The electrics of a driverless carrier lie under its deck and are reached from above through an opening. This part closes that opening.

- Opening: 460 × 960 mm with 12 mm corner radii. The datum is its centre, x across and y along.
- A seat 6 mm below the deck's top runs all round, 14 mm wide, with a lobe at each thread.
- The seat has eight M6 threads, at x = ±212 and y = ±265 and ±462.
- Nothing may stand above the deck when it is shut.
- A person may step on it: 1 kN in the middle.
- One person lifts it out, with two knobs that have M8 threads.
- Indoor use; 100 a year.

One person has to lift a cover of nearly half a square metre, so weight picks the material. At 6 mm thick, which brings it flush with the deck, it weighs 7 kg in aluminium and about 20 kg in steel.

The step is carried across the short span. Taking only a 200 mm wide strip over 432 mm, 1 kN gives 108 N m and 90 MPa, about half the yield of 5052-H32.

The plate is laser-cut to 456 × 956 mm. That leaves a 2 mm gap all round, and the 10 mm corner radii keep the gap even. It still rests on 12 mm of the seat. The eight M6 holes are countersunk so that the screw heads lie flush. Two M8 threads on the centre line, 300 mm either side of the middle, take the knobs and keep the plate level as it is lifted. It is powder-coated.

The part in CadQuery (millimetres):

```python
"""Hatch."""

import cadquery as cq

PLATE = 6
HATCH_W, HATCH_L, HATCH_GAP = 460, 960, 2
HATCH_SCREWS = [(x, y) for x in (-212, 212) for y in (-462, -265, 265, 462)]
HATCH_LIFTS = [(0, -300), (0, 300)]  # M8, for two lifting knobs
CLEAR = {3: 3.4, 4: 4.5, 5: 5.5, 6: 6.6, 8: 9, 10: 11, 12: 13.5}


def countersinks(body, places, d):
    """Holes for ISO 10642 screws."""
    return (
        body.faces(">Z")
        .workplane(origin=(0, 0, 0))
        .pushPoints(places)
        .cskHole(CLEAR[d], 2 * 1.12 * d, 90)
    )


part = (
    cq.Workplane("XY")
    .rect(HATCH_W - 2 * HATCH_GAP, HATCH_L - 2 * HATCH_GAP)
    .extrude(PLATE)
    .edges("|Z")
    .fillet(10)
)
part = countersinks(part, HATCH_SCREWS, 6)
part = part.faces(">Z").workplane(origin=(0, 0, 0)).pushPoints(HATCH_LIFTS).hole(8)

result = part
```
